This piece carries the push and pull of an electric cylinder, 3,200 N, from its piston to a threaded end fitting. The fitting has an M16 x 1 plug, 18 mm long, and a 19.8 mm collar that seats on the front end, the datum. The piston has an M18 x 1 thread and, ahead of it, a 20.06 mm socket whose floor lies 206 mm behind the datum; the thread ends 16 mm beyond that floor. The outside slides through a bush of 20.06 mm bore and a wiper, in dust. A ball screw turns inside with a 13.7 mm bush near its tip, and its end comes within 21 mm of the datum. A side load at full stroke adds 12 Nm of bending at the piston joint. Annual quantity: 400.

The outside has to be hard, smooth and true, and the inside open for the screw. Hollow C45 rod is sold ground to f7 and chromed, so I buy it at 20 mm outside and 14 mm inside and turn only the ends.

The rear has an M18 x 1 thread behind a 2 mm relief, 14 mm long together, so it stops short of the end of the piston's thread. The 20 mm shoulder, 206 mm from the front, seats on the socket's floor. The relief is the weakest section: π/4 × (16.6² − 14²) = 62.5 mm², or 51 MPa at 3,200 N. Bending of 12 Nm on a 222 mm³ section modulus adds 54 MPa, which C45 takes easily.

The front is tapped M16 x 1, 20 mm deep, so the 18 mm plug seats on its collar and not on the thread's end. Both joints tighten to a shoulder, which keeps them straight. The front edge is chamfered by 0.5 mm to pass the wiper.

CAD program (FreeCAD, mm):

```python
"""Rod. Both its threads are tightened to a shoulder."""

import FreeCAD as App
import Part
from FreeCAD import Vector

STROKE, EXTENDED = 150, 70
OVERTRAVEL = 4  # from each end of the stroke to its buffer
LEAD_IN, EDGE = 0.5, 0.3
FINE = 1  # pitch of the fine threads
RELIEF_W, RELIEF_UNDER = 2, 1.4  # thread reliefs
BARREL_L = 230
SPIGOT_L = 5
BUFFER_SEAT_L = 3
BUFFER_L = 5
BUFFER_OUT = SPIGOT_L - BUFFER_SEAT_L + BUFFER_L
FRONT_FLANGE = 14
HEAD_L = 10
REAR_SHOWN = 13
NUT_L = 24
ROD_D = 20  # hollow rod, sold ground to f7 and hard chromed
ROD_BORE, ROD_THREAD, ROD_THREAD_L = 14, 18, 14
PLUG_THREAD = 16
PLUG_TAP = 20
ROD_STANDOUT = 26  # ISO 15552 size 32: WH
COLLAR_L = 8
NUT_SEAT_AT = BARREL_L - 2 * (BUFFER_OUT + OVERTRAVEL) - STROKE - NUT_L
SOCKET_L = 3
REAR_HEAD_X = -REAR_SHOWN
FRONT_HEAD_X = REAR_HEAD_X - BARREL_L
NUT_X = REAR_HEAD_X - BUFFER_OUT - OVERTRAVEL - NUT_L - EXTENDED
PISTON_X = NUT_X - NUT_SEAT_AT
ROD_X = FRONT_HEAD_X - FRONT_FLANGE - HEAD_L - ROD_STANDOUT + COLLAR_L - EXTENDED
ROD_L = PISTON_X + SOCKET_L + ROD_THREAD_L - ROD_X


def cylinder(d, z0, z1):
    return Part.makeCylinder(d / 2, z1 - z0, Vector(0, 0, z0))


def rims(part, *circles):
    """The round edges about the axis, each given as (diameter, z)."""
    return [e for e in part.Edges if isinstance(e.Curve, Part.Circle)
            and any(abs(e.Curve.Radius - d / 2) < 1e-4
                    and (e.Curve.Center - Vector(0, 0, z)).Length < 1e-4 for d, z in circles)]


shoulder = ROD_L - ROD_THREAD_L
rod = cylinder(ROD_D, 0, shoulder)
rod = rod.fuse(cylinder(ROD_THREAD - RELIEF_UNDER, shoulder, shoulder + RELIEF_W))
rod = rod.fuse(cylinder(ROD_THREAD, shoulder + RELIEF_W, ROD_L))
rod = rod.cut(cylinder(ROD_BORE, 0, ROD_L))
rod = rod.cut(cylinder(PLUG_THREAD - FINE, 0, PLUG_TAP + 2 * FINE))
rod = rod.cut(cylinder(PLUG_THREAD, 0, PLUG_TAP))
rod = rod.removeSplitter()
rod = rod.makeChamfer(LEAD_IN, rims(rod, (ROD_D, 0), (ROD_THREAD, ROD_L), (ROD_BORE, ROD_L)))
rod = rod.makeChamfer(EDGE, rims(rod, (ROD_D, shoulder)))

result = rod
Part.show(result)
```
